- Housing of the air valve that reverses a chemical pump. Datum: centre of its mounting face; x right, y away from the pump, z up.
- Holds an upright ceramic sleeve, 21.95 by 87 mm, pushed in from below. Five ports, 11 mm apart about z 0, serve from the top: left exhaust, right drive, supply, left drive, right exhaust. O-rings of 1.5 mm cord sit in 19.6 mm grooves beside every port.
- M24x1.5 plugs, 13 mm long, close both ends. The rooms inside them need vents.
- G1/4 fittings with 11x2 mm O-rings: supply on top, the others at the sides. Exhausts carry 39 mm mufflers.
- The pump has M6 threads at x 22, z −45 and x −22, z 45.
- Its two heads, 204 mm across, leave 76 mm between them and stand 11 mm proud of the datum.
- Dry air, 5 bar; warmth from 100 °C liquid; acid fumes; no metal.
- 300 a year.

Only air runs through this block, so PP will do, and at 300 a year it is milled from plate.

PP grows more than ceramic when warm, so the 22 mm bore does not grip the sleeve. It leaves 0.05 mm of play and squeezes the O-rings by 0.3 mm, or 20 percent. At each port the bore is undercut to 22.8 mm with sloping sides, so the rings pass the port's edge unharmed on their way up.

The block is 74 mm wide, which leaves 1 mm to each head. The sleeve's axis stands 31 mm from the mounting face; there the mufflers clear the round heads by about 2.5 mm.

Supply air comes down a 6 mm hole beside the sleeve. A 5 mm cross hole, drilled from the left, takes it to the middle port; a screw and ball close its outer end. Two 1 mm holes from the back vent the end rooms.

The block is 50 mm thick and 114 mm high. The M6 heads are sunk 7 mm.

The model, in CadQuery:

```python
"""Valve body. The origin is on the pump's axis: the centre of the mounting face is at (0, 91, 0)."""

import cadquery as cq
from math import sqrt

# threads: diameter, pitch
M8 = (8, 1.25)
M24 = (24, 1.5)
EDGE = 0.5
SQUEEZE = 0.04  # of the blanking ball, between its screw and its seat
G14, AIR_STUD, AIRWAY_D = (13.16, 1.337), 12, 5
GLAND_D = 14.2
GLAND_DEPTH = 4.5
LEAD_IN = 60  # the cone that leads an O-ring into its bore
BODY_L = 182
VALVE_W, VALVE_T, VALVE_H, VALVE_EDGE = 74, 50, 114, 1
SPOOL_Y, DRIVE_Y, PORT_PITCH = 122, 126, 11
SUPPLY_X = 24
SUPPLY_Y = 114
END_STUD = 13
FEED_D, FEED_Y, BLEED_D, BLEED_Z = 6, 116, 1, 42
SLEEVE_D = 22
UNDERCUT_D, UNDERCUT_W, RAMP = 22.8, 5.2, 1  # at each port of the block, so that the O-rings pass its edge
SCREW_X, SCREW_Z, SCREW_HOLE, SINK_D, SINK = 22, 45, 6.6, 11, 7
BLANK_L = 16
BLANK_BALL = 6.35
PORT_HEIGHTS = [k * PORT_PITCH for k in range(-2, 3)]
VALVE_BACK = BODY_L / 2 + VALVE_T
FEED_L = VALVE_W / 2 + SUPPLY_X + 1
BLANK_SEAT = BLANK_L + (BLANK_BALL + sqrt(BLANK_BALL ** 2 - AIRWAY_D ** 2)) / 2 - SQUEEZE


def port(origin, normal):
    """A workplane on the mouth of a hole, facing out of the block."""
    return cq.Workplane(cq.Plane(origin, normal=normal))


SUPPLY_PORT = port((SUPPLY_X, SUPPLY_Y, VALVE_H / 2), (0, 0, 1))
FEED_PORT = port((-VALVE_W / 2, FEED_Y, 0), (-1, 0, 0))
BACK = cq.Workplane("ZX", origin=(0, VALVE_BACK, 0))


def core(thread):
    """The tap drill."""
    d, pitch = thread
    return round(d - pitch, 1)


def depths(thread, length):
    """How deep a hole is tapped and drilled for a stud of that length."""
    spare = round(1.5 * thread[1] + 0.1, 1)
    return length + spare, length + 2 * spare


def mirrored(half):
    return [(r, -z) for r, z in half[::-1]] + half


def drill(body, mouth, d, depth):
    return body.copyWorkplane(mouth).hole(d, depth)


def tap(body, mouth, thread, length):
    tapped, drilled = depths(thread, length)
    body = drill(body, mouth, core(thread), drilled)
    return drill(body, mouth, thread[0], tapped)


def ring_bore(body, mouth, d, depth):
    return body.copyWorkplane(mouth).cskHole(d, d + 2 * EDGE, LEAD_IN, depth)


def air_port(body, mouth):
    body = tap(body, mouth, G14, AIR_STUD)
    return ring_bore(body, mouth, GLAND_D, GLAND_DEPTH)


BORE_FOOT = depths(M24, END_STUD)[1] - VALVE_H / 2
UNDERCUT = mirrored([(UNDERCUT_D / 2, UNDERCUT_W / 2), (SLEEVE_D / 2, UNDERCUT_W / 2 + RAMP)])
SLEEVE_ROOM = [
    (core(M24) / 2, BORE_FOOT),
    (SLEEVE_D / 2, BORE_FOOT + RAMP),
    *((r, height + z) for height in PORT_HEIGHTS for r, z in UNDERCUT),
]

valve = (
    cq.Workplane("XY", origin=(0, VALVE_BACK - VALVE_T / 2, 0))
    .box(VALVE_W, VALVE_T, VALVE_H)
    .faces(">Y")
    .edges()
    .chamfer(VALVE_EDGE)
)
valve = drill(valve, port((0, SPOOL_Y, VALVE_H / 2), (0, 0, 1)), SLEEVE_D, VALVE_H)
sleeve_room = (
    cq.Workplane("XZ", origin=(0, SPOOL_Y, 0))
    .polyline([(0, SLEEVE_ROOM[0][1]), *SLEEVE_ROOM, (0, SLEEVE_ROOM[-1][1])])
    .close()
    .revolve(360, (0, 0, 0), (0, 1, 0))
)
valve = valve.cut(sleeve_room)

for side in (1, -1):
    valve = tap(valve, port((0, SPOOL_Y, side * VALVE_H / 2), (0, 0, side)), M24, END_STUD)
    # drive and exhaust
    for y, z in [(DRIVE_Y, PORT_PITCH), (SPOOL_Y, -2 * PORT_PITCH)]:
        mouth = port((side * VALVE_W / 2, y, side * z), (side, 0, 0))
        valve = air_port(valve, mouth)
        valve = drill(valve, mouth, AIRWAY_D, VALVE_W / 2)

# vents of the two end rooms
valve = (
    valve.copyWorkplane(BACK)
    .pushPoints([(BLEED_Z, 0), (-BLEED_Z, 0)])
    .hole(BLEED_D, VALVE_BACK - SPOOL_Y)
)
valve = (
    valve.copyWorkplane(BACK)
    .pushPoints([(-SCREW_Z, SCREW_X), (SCREW_Z, -SCREW_X)])
    .cboreHole(SCREW_HOLE, SINK_D, SINK)
)

valve = air_port(valve, SUPPLY_PORT)
valve = drill(valve, SUPPLY_PORT, FEED_D, VALVE_H / 2 + FEED_D / 2)

# joins the supply to the middle of the spool
valve = tap(valve, FEED_PORT, M8, BLANK_L)
valve = drill(valve, FEED_PORT, core(M8), BLANK_SEAT)
valve = drill(valve, FEED_PORT, AIRWAY_D, FEED_L)

result = valve
```
